The top of a 22 x 8 mm servo holds it to the airframe and keeps its gears in place. Heights are from the case's underside, x and y from its middle.

It sits at z = 16.3 on a band 20.4 x 6.4 mm inside, less a 1.8 mm boss round each clamping screw, and that face also rests on the airframe. Fixing screws of 2 mm stand at x = ±13.7. The output's 3.2 mm journal at (-6.9, 0) pushes sideways with 25 N, a lug beside it, reaching 2.55 mm from the axis, ends at z = 16.88, and the arm above starts at 18.6 and is pulled with 17 N at z = 20.7. Three gear pins need steadying: 0.6 mm at (0.88, 0), tip 17.3, gear top 15.7; 0.6 mm at (4.68, 0), tip 17.5, gear top 16.8 and 5.9 mm across; 0.4 mm at (7.66, -1.61), tip 17.5, gear top 16.8. A label covers x = 3.1 to 8.7. Clamping screws are 0.9 mm with 1.5 mm heads, at (±10.1, ±3.1). Yearly need: 100,000.

Ears in the plane of the lid put the airframe's load straight into the part that holds the output. They are 0.7 mm thick, with 3 mm open slots for the fixing screws. A 17 N pull 4.4 mm above the mounting face puts 2.7 N on each ear, which bends it to about 11 MPa beside the case. Unfilled nylon takes that, and it moulds with a smooth top.

The journal needs length, so an oval pad and a collar raise the top to z = 18.35. The 3.23 mm bore has about 1.05 mm of straight bearing: 25 / (3.2 x 1.05) = 7 MPa.

Bosses stop 0.12 mm above each gear and steady its pin. The one at (0.88, 0) is cut back so that the neighbouring wheel turns past it. The other two seats run through the top, and the label closes them.

Lips at both ends enter the band before any pin meets its seat. The pad also has a low ring round a dimple.

The part in build123d (millimetres):

```python
"""Lid."""

import math
from typing import NamedTuple
from build123d import *

LENGTH, WIDTH, HEIGHT = 22, 8, 17
CORNER_R = 0.6
LID_SEAM = 16.3
WALL = 0.8
ROOM = 0.15  # round what turns; the walls are scooped out for it
LEAD_IN, FINE_LEAD_IN = 0.3, 0.12  # at the mouths of seats; the fine one where the wall has no room for more
LIP = 0.6
LIP_PLAY = 0.03
LIP_CRUSH = 0.02
LID_LIP_Z = 14.8
RIB_R = 0.3
EAR_SPAN, EAR_CORNER_R, EAR_EDGE_R = 29.6, 0.25, 0.12
EAR_SLOT, EAR_SLOT_PITCH = 3, 27.4
CROWN_TOP, CROWN_INSET, CROWN_EDGE_R, SCALLOP_D, SCALLOP_EDGE_R = 17.6, 0.15, 0.4, 2.1, 0.15
PAD_TOP, PAD_WIDTH, PAD_EDGE_R, PAD_BLEND_R = 18.2, 5.8, 0.35, 0.25
COLLAR_TOP, COLLAR_D = 18.35, 4.9
RING, RING_TOP, RING_D = (-0.95, 0), 18.3, 3.1  # the second boss: a low ring round a dimple with a pip
DIMPLE_FLOOR, DIMPLE_D, DIMPLE_EDGE_R, NUB_TOP, NUB_D = 17.8, 1.9, 0.25, 17.95, 0.9
CEILING, LID_LIP_X, LID_RIB_ANGLE = 17, 9.4, 65
SCREW_PITCH = (20.2, 6.2)
SCREW_CLEAR_D = 1.05
SCREW_BOSS_R = 0.9
OUTPUT = (-6.9, 0)
MOTOR = (7.25, 0.25)  # off centre, so that the lead passes beside it


class Stage(NamedTuple):
    """A pair of involute spur gears. The pinion is shifted out against undercut, the wheel (in all but the first stage) for a stronger root."""

    module: float
    pinion: int
    wheel: int
    pinion_shift: float
    wheel_shift: float
    wheel_z: tuple  # underside and top of the wheel
    pinion_z: float  # the pinion's free end
    root_relief: float = 0  # the pinion's roots are this much deeper

    @property
    def ratio(self):
        return self.wheel / self.pinion

    @property
    def centres(self):
        teeth, shift = self.pinion + self.wheel, self.pinion_shift + self.wheel_shift
        wanted = involute(PRESSURE) + 2 * shift * math.tan(PRESSURE) / teeth
        working = PRESSURE
        for _ in range(8):
            working -= (involute(working) - wanted) / math.tan(working) ** 2
        return self.module * teeth / 2 * math.cos(PRESSURE) / math.cos(working)

    @property
    def pinion_radii(self):
        middle = self.pinion / 2 + self.pinion_shift
        return self.module * (middle - PINION_DEDENDUM) - self.root_relief, self.module * (middle + PINION_ADDENDUM)

    @property
    def wheel_radii(self):
        root, tip = self.pinion_radii
        reach = self.centres - TIP_CLEARANCE * self.module
        return reach - tip, reach - root - self.root_relief


def involute(angle):
    return math.tan(angle) - angle


def meeting(a, from_a, b, from_b):
    """The point at these distances from a and b, left of the line from a to b."""
    span = math.dist(a, b)
    turn = math.atan2(b[1] - a[1], b[0] - a[0]) + math.acos((from_a**2 + span**2 - from_b**2) / (2 * from_a * span))
    return a[0] + from_a * math.cos(turn), a[1] + from_a * math.sin(turn)


PRESSURE = math.radians(20)
PINION_ADDENDUM = 0.93
PINION_DEDENDUM = 1.2
TIP_CLEARANCE = 0.15
ROOT_RELIEF = 0.01  # in the four finer pinions, to clear the corners of the wheels' tips
STAGE_1 = Stage(0.11, 8, 26, 0.45, -0.1, (14.95, 15.7), 15.8, ROOT_RELIEF)
STAGE_2 = Stage(0.13, 8, 43, 0.45, 0.2, (16.05, 16.8), 16.8, ROOT_RELIEF)
STAGE_3 = Stage(0.18, 8, 33, 0.45, 0.2, (14.5, 15.7), 14.5, ROOT_RELIEF)
STAGE_4 = Stage(0.21, 10, 22, 0.6, 0.1, (10.7, 13.5), 10.45, ROOT_RELIEF)
STAGE_5 = Stage(0.25, 10, 23, 0.5, 0.25, (6.6, 10.45), 6.25)
FOURTH = (OUTPUT[0] + STAGE_5.centres, 0)
THIRD = (FOURTH[0] + STAGE_4.centres, 0)
SECOND = (THIRD[0] + STAGE_3.centres, 0)
FIRST = meeting(MOTOR, STAGE_1.centres, SECOND, STAGE_2.centres)
END_FLOAT, HEAD_FLOAT = 0.05, 0.12  # under and over each gear; wheels that overlap stay apart with all of it taken up
GATE_RADIUS, PIP = 1.5, 0.1  # the gates leave pips on the wheels; band and lid are relieved over them
JOURNAL_PLAY = 0.03
SEAT_PLAY = 0.01


class Pin(NamedTuple):
    """A hardened, pointed gear pin, pressed to the bottom of a blind seat below and steadied in a seat above."""

    at: tuple
    d: float
    length: float
    foot: float
    boss_d: float

    @property
    def roof(self):
        return self.foot + self.length + END_FLOAT

    @property
    def lead_in(self):
        return LEAD_IN * self.d


FIRST_PIN = Pin(FIRST, 0.4, 4, 13.5, 1.3)
SECOND_PIN = Pin(SECOND, 0.6, 4.3, 13.2, 1.6)
THIRD_PIN = Pin(THIRD, 0.6, 9, 8.3, 2)
JOURNAL_D = 3.2
LUG_REACH = 2.55


def pull(z_from, z_to, taper=0, mode=Mode.ADD, outline=None):
    """Extrudes the outline, or else the sketch just drawn, between two heights, narrowing from the first by the taper."""
    solids = extrude(outline, amount=abs(z_to - z_from), dir=(0, 0, 1), mode=Mode.PRIVATE).solids()
    if taper:
        solids = [solid.draft(solid.faces().filter_by(Plane.XY, reverse=True), Plane.XY, taper) for solid in solids]
    add([Pos(0, 0, z_from) * (solid if z_to > z_from else solid.mirror(Plane.XY)) for solid in solids], mode=mode)


def round_feature(at, d_from, d_to, z_from, z_to, mode):
    """A cylinder or cone along z."""
    (low, d_low), (high, d_high) = sorted([(z_from, d_from), (z_to, d_to)])
    with Locations((*at, (low + high) / 2)):
        if d_low == d_high:
            Cylinder(d_low / 2, high - low, mode=mode)
        else:
            Cone(d_low / 2, d_high / 2, high - low, mode=mode)


def boss(at, d, z_root, z_end, taper=1):
    round_feature(at, d, d - 2 * abs(z_end - z_root) * math.tan(math.radians(taper)), z_root, z_end, Mode.ADD)


def seat(at, d, z_mouth, z_end, lead_in=LEAD_IN):
    """A hole, chamfered at its mouth."""
    round_feature(at, d, d, z_mouth, z_end, Mode.SUBTRACT)
    if lead_in:
        round_feature(at, d + 2 * lead_in, d, z_mouth, z_mouth + math.copysign(lead_in, z_end - z_mouth), Mode.SUBTRACT)


def patch(x_from, x_to, y_from=-WIDTH, y_to=WIDTH, mode=Mode.ADD):
    """A rectangle between these limits, in the sketch being drawn."""
    with Locations(((x_from + x_to) / 2, (y_from + y_to) / 2)):
        Rectangle(abs(x_to - x_from), abs(y_to - y_from), mode=mode)


def edges_at(part, z):
    return [edge for edge in part.edges() if abs(edge.bounding_box().min.Z - z) + edge.bounding_box().size.Z < 1e-4]


SCREWS = [(sx * SCREW_PITCH[0] / 2, sy * SCREW_PITCH[1] / 2) for sx in (-1, 1) for sy in (-1, 1)]


def room_outline(inset=0, wall=WALL):
    """The inside of the walls, with a screw boss in each corner."""
    with BuildSketch() as room:
        Rectangle(LENGTH - 2 * (wall + inset), WIDTH - 2 * (wall + inset))
        with Locations(*SCREWS):
            Circle(SCREW_BOSS_R + inset, mode=Mode.SUBTRACT)
        fillet(room.vertices(), 0.4 - inset)
    return room.sketch


def lip(outline, z_root, z_end):
    """A spigot that hangs from z_root, with a lead-in at its end."""
    pull(z_root, z_end + LEAD_IN, outline=outline)
    pull(z_end + LEAD_IN, z_end, 35, outline=outline)


def against_boss(screw, angle=45):
    """Where a lip's rib stands to press on the inner side of a screw boss, at this angle to the case's length."""
    reach = Vector(SCREW_BOSS_R + RIB_R - LIP_CRUSH, 0).rotate(Axis.Z, angle)
    return tuple(v - math.copysign(step, v) for v, step in zip(screw, reach))


def disc(at, radius, mode=Mode.ADD):
    """A circle, in the sketch being drawn."""
    with Locations(at):
        Circle(radius, mode=mode)


with BuildPart() as lid:
    # Flange with the two slotted ears
    with BuildSketch() as flange:
        Rectangle(EAR_SPAN, WIDTH)
        with GridLocations(EAR_SLOT_PITCH + EAR_SLOT, 0, 2, 1):
            SlotCenterToCenter(EAR_SLOT, EAR_SLOT, mode=Mode.SUBTRACT)
        fillet([corner for corner in flange.vertices() if abs(corner.X) > EAR_SPAN / 2 - 0.01], EAR_CORNER_R)
    pull(LID_SEAM, HEIGHT)
    fillet(edges_at(lid, HEIGHT), EAR_EDGE_R)
    # Raised crown, scalloped for the screw heads
    with BuildSketch():
        RectangleRounded(LENGTH, WIDTH - 2 * CROWN_INSET, CORNER_R)
    pull(HEIGHT, CROWN_TOP, 10)
    fillet(edges_at(lid, CROWN_TOP), CROWN_EDGE_R)
    for screw in SCREWS:
        round_feature(screw, SCALLOP_D - 0.1, SCALLOP_D + 0.1, HEIGHT, CROWN_TOP, Mode.SUBTRACT)
    fillet([edge for edge in edges_at(lid, CROWN_TOP) if edge.geom_type != GeomType.LINE], SCALLOP_EDGE_R)
    # Oval pad with the output's collar and the second boss
    with BuildSketch():
        SlotCenterPoint(((OUTPUT[0] + RING[0]) / 2, 0), RING, PAD_WIDTH)
    pull(CROWN_TOP, PAD_TOP, 10)
    fillet(edges_at(lid, PAD_TOP), PAD_EDGE_R)
    fillet(lid.faces().filter_by_position(Axis.Z, CROWN_TOP - 0.001, CROWN_TOP + 0.001)[0].inner_wires()[0].edges(), PAD_BLEND_R)
    boss(OUTPUT, COLLAR_D, PAD_TOP, COLLAR_TOP, 15)
    boss(RING, RING_D, PAD_TOP, RING_TOP, 55)
    seat(RING, DIMPLE_D, RING_TOP, DIMPLE_FLOOR, 0)
    fillet(min(edges_at(lid, RING_TOP), key=lambda edge: edge.length), DIMPLE_EDGE_R)
    boss(RING, NUB_D, DIMPLE_FLOOR, NUB_TOP, 40)
    # A lip at each end enters the band before any pin meets its seat; four ribs centre it between the screw bosses
    lip(room_outline(LIP_PLAY), LID_SEAM, LID_LIP_Z)
    with BuildSketch():
        patch(-LID_LIP_X, LID_LIP_X)
        for side in (-1, 1):
            patch(-LENGTH, LENGTH, side * against_boss(SCREWS[-1], LID_RIB_ANGLE)[1], side * WIDTH)
    pull(LID_LIP_Z, LID_SEAM, mode=Mode.SUBTRACT)
    with BuildSketch():
        SlotOverall(LENGTH - 2 * (WALL + LIP), 2 * (LUG_REACH + ROOM))
        disc(SECOND, STAGE_2.wheel_radii[1] + ROOM)
    pull(LID_LIP_Z, CEILING, mode=Mode.SUBTRACT)
    for screw in SCREWS:
        boss(against_boss(screw, LID_RIB_ANGLE), 2 * RIB_R, LID_SEAM, LID_LIP_Z + LEAD_IN, 2)
    # Bosses steady three pins and keep their gears down. The third is cut back for the second wheel; the label covers the other two seats
    with BuildSketch():
        disc(THIRD, THIRD_PIN.boss_d / 2)
        disc(SECOND, STAGE_2.wheel_radii[1] + ROOM, Mode.SUBTRACT)
    pull(CEILING, STAGE_3.wheel_z[1] + HEAD_FLOAT)
    seat(THIRD, THIRD_PIN.d + SEAT_PLAY, STAGE_3.wheel_z[1] + HEAD_FLOAT, THIRD_PIN.roof, THIRD_PIN.lead_in)
    seat(SECOND, 2 * (GATE_RADIUS + LEAD_IN), CEILING, CEILING + PIP, 0)
    for pin, gear_top in ((FIRST_PIN, STAGE_2.pinion_z), (SECOND_PIN, STAGE_2.wheel_z[1])):
        boss(pin.at, pin.boss_d, CEILING + PIP, gear_top + HEAD_FLOAT)
        seat(pin.at, pin.d + SEAT_PLAY, gear_top + HEAD_FLOAT, CROWN_TOP, FINE_LEAD_IN)
    seat(OUTPUT, JOURNAL_D + JOURNAL_PLAY, CEILING, COLLAR_TOP)
    for screw in SCREWS:
        seat(screw, SCREW_CLEAR_D, HEIGHT, LID_SEAM, 0)

result = lid.part
```
